- Protects the inner end of a spinning beech grip, where it rubs on an iron crank, and keeps the wood from splitting.
- Datum: the face that touches the crank.
- Wood: a root 16.9 mm in diameter, starting 0.6 mm from the datum, with its end's edge rounded to 2 mm. From 6 to 7.5 mm it narrows to a groove 15.7 mm in diameter. A 22 mm bead begins at 8.1 mm.
- A fixed pin 10 mm in diameter passes through; the grip's bore is 10.5 mm.
- The grip is pushed sideways with up to 150 N.
- Must stay on when the wood dries and shrinks.
- 5,000 a year.

Drying wood would let a plain pressed ring drop off, so this one also locks into the groove. It is a shallow cup of 0.6 mm DC01 strip, soft enough to draw and then to roll over.

The cup is 18 mm outside and 16.8 mm inside, about 0.1 mm tighter than the root. Its closed end forms the 0.6 mm wearing face against the crank, with a 10.5 mm hole to match the grip's bore. The corner is rounded to 1.8 mm inside, for drawing.

It is 7.5 mm long and stops 0.6 mm short of the bead. Once it is on the wood, the last 1.5 mm of the rim is rolled in by 0.6 mm, which fills the groove. Blanking, drawing, piercing and trimming make the cup; blackening finishes it.

The model, in FreeCAD:

```python
"""Ferrule."""

import math

import FreeCAD as App
import Part
from FreeCAD import Vector

FERRULE_D, FERRULE_L, FERRULE_R = 18, 7.5, 1.8
GRIP_BORE = 10.5
FERRULE_T = 0.6
CRIMP_L, CRIMP_DEPTH = 1.5, 0.6  # the ferrule's rim is rolled into a groove

crimp = CRIMP_DEPTH

out, inside, knee = FERRULE_D / 2, FERRULE_D / 2 - FERRULE_T, FERRULE_L - CRIMP_L
bend = FERRULE_R + FERRULE_T  # outer bend radius, and the height of the bend's centre
bend_x = out - bend
c45 = math.cos(math.radians(45))

outer_bend = Part.Arc(
    Vector(bend_x, 0, 0),
    Vector(bend_x + bend * c45, 0, bend - bend * c45),
    Vector(out, 0, bend),
).toShape()
wall = Part.makePolygon([
    Vector(out, 0, bend),
    Vector(out, 0, knee),
    Vector(out - crimp, 0, FERRULE_L),
    Vector(inside - crimp, 0, FERRULE_L),
    Vector(inside, 0, knee),
    Vector(inside, 0, bend),
])
inner_bend = Part.Arc(
    Vector(inside, 0, bend),
    Vector(bend_x + FERRULE_R * c45, 0, bend - FERRULE_R * c45),
    Vector(bend_x, 0, FERRULE_T),
).toShape()
floor = Part.makePolygon([
    Vector(bend_x, 0, FERRULE_T),
    Vector(GRIP_BORE / 2, 0, FERRULE_T),
    Vector(GRIP_BORE / 2, 0, 0),
    Vector(bend_x, 0, 0),
])

profile = Part.Wire([outer_bend] + wall.Edges + [inner_bend] + floor.Edges)
cup = Part.Face(profile).revolve(Vector(0, 0, 0), Vector(0, 0, 1), 360)

result = cup
Part.show(result)
```
